- Releases a pluggable module from its cage: slides forward and lifts two sprung flaps, one a side, which resist with 10 N each.
- Datum, mm: x centreline, y port face, z nose underside.
- Flap tips rest in pockets (floor x ±7.9) ahead of shoulders at y 37.4. Lift them past x ±9.025; stay inside ±9.175.
- Port block: x ±7.5, underside z 0.5, y 0–9. Fixed 1.5 pins on its sides at y 3.5, z 1.8 guide and stop the slider.
- Side channels: floor x ±8.55 from y 10.7 to 30.6, then sloping in to the pockets' ±7.9 at y 35.2; z 2.65–8.45; past the shoulders only z 4.3–6.8, to y 39.9.
- Hand lever: inner faces x ±8.25. Its 1.3 pins start at y 7.3, z 2.8 and swing 55° up and forward about the fixed pins, ending with 30 N each.
- The slider also holds the lever shut, by slots 1.3 × 2.5 in it at y 5, z 8.8.
- 100,000 a year.

Both flaps must lift together, so one U of sheet passes under the port block and sends an arm down each side. It is stamped in a progressive die from 0.4 stainless strip, which fits between block and lever.

Each arm dips into its pocket and rises again at 45°. At the top of that ramp the flap presses 10 N back and 10 N inward, 0.85 from the foot each way. That is 17 N·mm on a 2.2 × 0.4 tongue, or 290 MPa. Annealed 304 would bend, so the strip is half hard, with a yield of 760 MPa.

The arms are drawn free, each bent 1° further in than it lies in its channel. Without that they may catch the cage's mouth: over the 29 mm from the jog an error of 0.05° moves a tip by 0.025. The bend brings the free tip 0.5 further in, and the pocket's floor then holds the arm in place.

The floor also lifts the dip by 0.01 and tilts the arm's end half a degree outward, which together move the tip out by 0.03. A tongue laid out at x ±9.15 would so pass the limit of 9.175. It is laid out at ±9.1 instead, and its tip stands at about 9.13. The flap's 10 N press it back to about 9.07, still past 9.025.

The lever's pins run in 1.4 slots that lean 13° forward. The full swing moves the slider 1.82 mm; the flaps are past x ±9.025 after about 1. Near the shut position the slider hardly moves, so it cannot easily push the lever open.

Windows 3.32 long over the fixed pins end the travel both ways. Dimples 0.25 high cross the 0.1 gap and enter the lever's slots by 0.15.

The model, in FreeCAD:

```python
"""Latch slider."""

import FreeCAD as App
import Part
from FreeCAD import Vector
from math import atan2, cos, radians, sin, tan

WIDTH = 18.35
NOSE_Y = 18.8
STOP_Y = NOSE_Y + 48.2  # the face that meets the cage's tab
LATCH_Y = STOP_Y - 29.6
GAP = 0.1
SHEET = 0.4
SLIDER_X = 7.75
ARM_X = 8.65
DIP_X = 7.85
TONGUE_X = 8.7
ARM_Z = 5.55
ARM_H = 5.5
TONGUE_H = 2.2
SLIDER_Y, PLATE_END, PLATE_TOP, PLATE_R = 1.4, 8.8, 10.5, 2.3
JOG_Y, DIP_Y, LIFT_Y, ARM_END, TONGUE_END = 9.4, 32.7, LATCH_Y + 0.2, 36.9, 39.5  # the arm dips into the latch pocket and rises again as a ramp
ARM_PRELOAD = 1  # degrees by which each arm is bent further in than it lies, so that its tip cannot catch the cage's mouth
PIVOT_Y = 3.5
PIVOT_Z = 1.8
PIVOT_D = 1.5
DRIVE_Y = 7.3
DRIVE_Z = 2.8
DRIVE_D = 1.3
SWING, CAM_LEAN = 55, 13
DETENT_Y, DETENT_Z, DIMPLE_D, DIMPLE_H = 5, 8.8, 0.9, 0.25  # the slider's dimples click into slots in the bail and hold it shut


def swung(angle):
    """Where the drive pin stands when the bail has swung by angle."""
    y, z, a = DRIVE_Y - PIVOT_Y, DRIVE_Z - PIVOT_Z, radians(angle)
    return PIVOT_Y + y * cos(a) - z * sin(a), PIVOT_Z + y * sin(a) + z * cos(a)


CAM_END_Z = swung(SWING)[1]
CAM_END_Y = DRIVE_Y - (CAM_END_Z - DRIVE_Z) * tan(radians(CAM_LEAN))
STROKE = CAM_END_Y - swung(SWING)[0]
ARM_PATH = [(x + SHEET / 2, y) for x, y in ((SLIDER_X, 0), (SLIDER_X, JOG_Y), (ARM_X, JOG_Y + ARM_X - SLIDER_X), (ARM_X, DIP_Y),
                                            (DIP_X, LIFT_Y), (TONGUE_X, LIFT_Y + TONGUE_X - DIP_X), (TONGUE_X, TONGUE_END + 1))]


def sprung(x, y):
    """Where a point of the arm stands while the arm is free, if it lies at x and y in the channel."""
    (x0, y0), a = ARM_PATH[2], radians(ARM_PRELOAD)
    return x0 + (x - x0) * cos(a) - (y - y0) * sin(a), y0 + (x - x0) * sin(a) + (y - y0) * cos(a)


FREE_PATH = ARM_PATH[:3] + [sprung(x, y) for x, y in ARM_PATH[3:]]


def beside(path, d):
    """The path moved by d to its right, with mitred corners."""
    ways = [atan2(y1 - y0, x1 - x0) for (x0, y0), (x1, y1) in zip(path, path[1:])]
    points = []
    for (x, y), a, b in zip(path, ways[:1] + ways, ways + ways[-1:]):
        mid, reach = (a + b) / 2, d / cos((b - a) / 2)
        points.append((x + reach * sin(mid), y - reach * cos(mid)))
    return points


def at_corner(body, *points):
    """The upright edges of body that stand at the points."""
    return [e for e in body.Edges
            if any(abs(e.CenterOfMass.x - x) + abs(e.CenterOfMass.y - y) < 1e-4 for x, y in points)]


def along_x(body):
    """The edges of body that run along x."""
    return [e for e in body.Edges if abs(e.tangentAt(e.FirstParameter).x) > 0.9999]


def bent_sheet():
    """The sheet of one plate and its arm, bent along FREE_PATH."""
    inner, outer = beside(FREE_PATH, -SHEET / 2), beside(FREE_PATH, SHEET / 2)
    outline = [Vector(x, y, 0) for x, y in inner + outer[::-1]]
    sheet = Part.Face(Part.makePolygon(outline + outline[:1])).extrude(Vector(0, 0, PLATE_TOP))
    # Inside and outside of the bends
    sheet = sheet.makeFillet(SHEET, at_corner(sheet, outer[1], inner[2], inner[3], outer[4], inner[5]))
    return sheet.makeFillet(2 * SHEET, at_corner(sheet, inner[1], outer[2], outer[3], inner[4], outer[5]))


def sheet_u(half, knee, t):
    """The base of a U of sheet with its two bends, in x and z: inner half width, the height where the legs begin, and thickness."""
    flat = half - t
    c = cos(radians(45))

    def at(x, z):
        return Vector(x, PLATE_END, z)

    outline = [
        Part.Arc(at(half + t, knee), at(flat + 2 * t * c, knee - 2 * t * c), at(flat, knee - 2 * t)),
        Part.LineSegment(at(flat, knee - 2 * t), at(-flat, knee - 2 * t)),
        Part.Arc(at(-flat, knee - 2 * t), at(-flat - 2 * t * c, knee - 2 * t * c), at(-half - t, knee)),
        Part.LineSegment(at(-half - t, knee), at(-half, knee)),
        Part.Arc(at(-half, knee), at(-flat - t * c, knee - t * c), at(-flat, knee - t)),
        Part.LineSegment(at(-flat, knee - t), at(flat, knee - t)),
        Part.Arc(at(flat, knee - t), at(flat + t * c, knee - t * c), at(half, knee)),
        Part.LineSegment(at(half, knee), at(half + t, knee)),
    ]
    return Part.Face(Part.Wire([g.toShape() for g in outline])).extrude(Vector(0, SLIDER_Y - PLATE_END, 0))


def slider_side(foot):
    """One plate with its arm, in y and z, from the height foot upward."""
    low, high = ARM_Z - ARM_H / 2, ARM_Z + ARM_H / 2
    outline = [Vector(0, y, z) for y, z in (
        (SLIDER_Y, foot), (PLATE_END, foot), (PLATE_END, low), (ARM_END, low), (ARM_END, ARM_Z - TONGUE_H / 2), (TONGUE_END, ARM_Z - TONGUE_H / 2),
        (TONGUE_END, ARM_Z + TONGUE_H / 2), (ARM_END, ARM_Z + TONGUE_H / 2), (ARM_END, high), (PLATE_END, high), (PLATE_END, PLATE_TOP), (SLIDER_Y, PLATE_TOP))]
    side = Part.Face(Part.makePolygon(outline + outline[:1])).extrude(Vector(WIDTH, 0, 0))
    side = side.makeFillet(PLATE_R, [e for e in along_x(side)
                                     if e.CenterOfMass.z > PLATE_TOP - 0.01 and e.CenterOfMass.y < SLIDER_Y + 0.01])
    side = side.makeFillet(1.5, [e for e in along_x(side)
                                 if e.CenterOfMass.z > PLATE_TOP - 0.01 and e.CenterOfMass.y > PLATE_END - 0.01])
    side = side.makeFillet(SHEET / 2, [e for e in along_x(side)
                                       if e.CenterOfMass.y > PLATE_END - 0.01 and low - 0.01 < e.CenterOfMass.z < high + 0.01])
    # Cam slot of the drive pin
    r, lean = (DRIVE_D + GAP) / 2, radians(CAM_LEAN)
    start, end = Vector(0, DRIVE_Y, DRIVE_Z), Vector(0, CAM_END_Y, CAM_END_Z)
    along = Vector(0, -r * sin(lean), r * cos(lean))
    across = Vector(0, r * cos(lean), r * sin(lean))
    cam = Part.Wire([
        Part.LineSegment(start + across, end + across).toShape(),
        Part.Arc(end + across, end + along, end - across).toShape(),
        Part.LineSegment(end - across, start - across).toShape(),
        Part.Arc(start - across, start - along, start + across).toShape(),
    ])
    return side.cut(Part.Face(cam).extrude(Vector(WIDTH, 0, 0)))


PIVOT_WINDOW = (PIVOT_Y - PIVOT_D / 2, PIVOT_Y + PIVOT_D / 2 + STROKE, PIVOT_Z + (PIVOT_D + GAP) / 2)  # front, rear, top; its ends stop the slider
WINDOW_FOOT = SLIDER_X - SHEET - 1

knee = 2 * SHEET
front, rear, top = PIVOT_WINDOW


def dimple(x):
    """The cone of a dimple that stands on the plane at x and points outward."""
    return Part.makeCone(DIMPLE_D / 2 + DIMPLE_H, DIMPLE_D / 2, DIMPLE_H, Vector(x, DETENT_Y, DETENT_Z), Vector(1, 0, 0))


half = bent_sheet().common(slider_side(knee)).fuse(dimple(SLIDER_X + SHEET)).cut(dimple(SLIDER_X))
slider = half.fuse(half.mirror(Vector(0, 0, 0), Vector(1, 0, 0))).fuse(sheet_u(SLIDER_X, knee, SHEET))

# The pivot windows run right through the bends
window = Part.makeBox(3, rear - front, top, Vector(WINDOW_FOOT, front, 0))
window = window.makeFillet(SHEET, [e for e in along_x(window) if e.CenterOfMass.z > top - 0.01])

result = slider.cut(window).cut(window.mirror(Vector(0, 0, 0), Vector(1, 0, 0))).removeSplitter()
Part.show(result)
```
